Oil coming back to a hydraulic tank must not carry air down with it, or run straight into the pump's suction.

- The tank is 292 mm deep inside. The oil's lowest working level is 100 above the floor.
- Oil enters through a nipple of 17 mm bore in the roof. The part joins it level with the roof's underside.
- The suction opening is in the floor, 130 mm to one side and 150 mm across from the inlet.
- Flow is up to 25 litres a minute.
- It stays in hydraulic oil all its life and carries no other load.
- One per tank, 50 tanks a year.

A straight dip pipe answers both points. It is steel tube, whose 17 mm bore carries on from the nipple without a step. It is drawn as 21 × 2, which isn't a usual stock size; 20 × 1.5 is, with the same bore, and the drawing must be changed to it before tube is ordered. At 25 l/min the oil moves at 1.8 m/s.

It is 220 mm long on its centre line. The foot is sawn at 45°, so the mouth runs from about 82 down to 61 mm above the floor. The whole opening stays below the lowest oil level, and there is ample room under it.

The mitre also points the stream. It faces the side away from the suction. Its slanted opening is 1.4 times the bore's area, but that hardly slows the oil, which crosses it at a slant and still leaves at about 1.8 m/s. This is below the 2 to 3 m/s that return lines are commonly sized for. Two saw cuts make the part. It is welded to the nipple and left bare, as oil protects it and paint could flake into the pump.

CAD program (CadQuery, mm):

```python
"""Return pipe. It ends under the lowest oil level, so that the oil takes no air down, and opens away from the pump's suction.

The origin is in the middle of its top end, level with the underside of the tank's roof, and z points up. The mouth faces +x; the suction lies 130 toward -x and 150 toward -y.
"""

import math

import cadquery as cq

RETURN_PIPE = (21, 2, 220)
RETURN_MITRE = 45

d, wall, length = RETURN_PIPE
reach = 2 * d
rise = reach * math.tan(math.radians(RETURN_MITRE))

mitre = (
    cq.Workplane("XZ")
    .polyline([(-reach, -length - rise), (reach, -length - rise), (reach, -length + rise)])
    .close()
    .extrude(d, both=True)
)

pipe = (
    cq.Workplane("XY")
    .circle(d / 2)
    .circle(d / 2 - wall)
    .extrude(-length - d)
    .cut(mitre)
)

result = pipe
```
